- Joins the closed end of a robot's balancing cylinder to the eye that hangs it on its pin.
- Barrel: M68 x 2 internal thread, 26 mm deep, 84 mm outside, starting 89 mm from the pin.
- Eye: M24 x 1.5 internal thread, 28.5 mm deep. Its neck is 35 mm round over the last 22 mm and ends 75 mm from the pin.
- Pull: 47 kN in hard use, 61 kN at the bursting disc's pressure.
- The room behind the piston is dry and must breathe 0.8 litre a stroke through a bought filter: M10 x 1 thread 7 long, hexagon 13 mm across flats, standing out 14 mm.
- The piston comes within 113 mm of the pin.
- The eye may screw home at any angle.
- Needed: 1,000 a year.

All the cylinder's pull passes through the small thread. Tightened with 300 N m, it already bears 70 kN, which is 188 MPa in the relief of the M24 x 1.5 stud, 21.75 mm across. If the whole 61 kN came on top, the relief would carry 353 MPa, so I turn the cap in one piece from 42CrMo4, quenched and tempered, which yields at 650 MPa.

The middle is a disc 14 mm thick, as wide as the barrel. The large thread goes 22 mm into the barrel and ends at 111 mm, 2 mm short of the piston.

The filter's place is tight. The eye's neck has a radius of 17.5 mm and the filter's hexagon one of 7.5, so it must sit at least 25 mm out. From 29 mm out, the air hole would break into the M68 thread. At 26 mm it clears the neck by 1 mm at any angle, and the 8 mm air hole still leaves more than 2 mm to the thread's root. Two blind 8 mm holes on a 66 mm circle take a pin spanner.

The model, in OpenSCAD:

```openscad
// Balancer cap.

$fn = 180;
eps = 0.01;

BARREL_D = 84;
EYE_REACH = 75;
CAP_THICK = 14;
// diameter, pitch, length. 300 N m preload the small thread to 70 kN
BARREL_THREAD = [68, 2, 22];
ROD_THREAD = [24, 1.5, 26];
SPANNER_HOLES = ring(66, 2);

function ring(circle, count, start = 0) =
    [for (k = [0 : count - 1])
        let (angle = start + 360 * k / count)
        circle / 2 * [cos(angle), sin(angle)]];

function reversed(points) = [for (i = [len(points) - 1 : -1 : 0]) points[i]];

// A male thread from its shoulder outward, with a relief and a chamfer.
function stud_profile(size, start, way = 1) =
    let (d = size[0], pitch = size[1], long = size[2], core = d / 2 - 0.75 * pitch)
    [
        [core, start],
        [core, start + way * 2 * pitch],
        [d / 2, start + way * 2 * pitch],
        [d / 2, start + way * (long - pitch)],
        [d / 2 - pitch, start + way * long]
    ];

// The (r, z) profile revolved about z, closed along the axis.
module solid_of(profile) {
    rotate_extrude()
        polygon(concat(
            [[0, profile[0][1]]],
            profile,
            [[0, profile[len(profile) - 1][1]]]
        ));
}

// A drilled hole from z = 0 downward, with the drill's point below its depth.
module drilled(d, depth) {
    solid_of([
        [d / 2, -depth - eps + eps],
        [d / 2, eps]
    ]);
    tip = d / 2 * tan(20);
    rotate_extrude()
        polygon([[0, -depth - tip], [d / 2, -depth], [d / 2, eps], [0, eps]]);
}

// A tapped hole: the thread at its major diameter, the tap drill three pitches deeper.
module tapped(d, pitch, depth) {
    drill = d - pitch;
    tip = drill / 2 * tan(20);
    rotate_extrude()
        polygon([
            [0, -depth - 3 * pitch - tip],
            [drill / 2, -depth - 3 * pitch],
            [drill / 2, -depth],
            [d / 2, -depth],
            [d / 2, eps],
            [0, eps]
        ]);
}

BARREL_START = EYE_REACH + CAP_THICK;
CAP_PROFILE = concat(
    reversed(stud_profile(ROD_THREAD, EYE_REACH, -1)),
    [
        [BARREL_D / 2 - 4, EYE_REACH],
        [BARREL_D / 2, EYE_REACH + 4],
        [BARREL_D / 2, BARREL_START]
    ],
    stud_profile(BARREL_THREAD, BARREL_START)
);
// the idle side breathes through a filter
VENT_R = 26;
VENT_THREAD = [10, 1, 7];

module cap_cuts() {
    translate([0, 0, EYE_REACH])
        rotate([180, 0, 0]) {
            translate([0, VENT_R, 0]) {
                tapped(VENT_THREAD[0], VENT_THREAD[1], VENT_THREAD[2] + 2);
                drilled(8, CAP_THICK + BARREL_THREAD[2] + 1);
            }
            for (p = SPANNER_HOLES)
                translate(p)
                    drilled(8, 7);
        }
}

difference() {
    solid_of(CAP_PROFILE);
    cap_cuts();
}
```
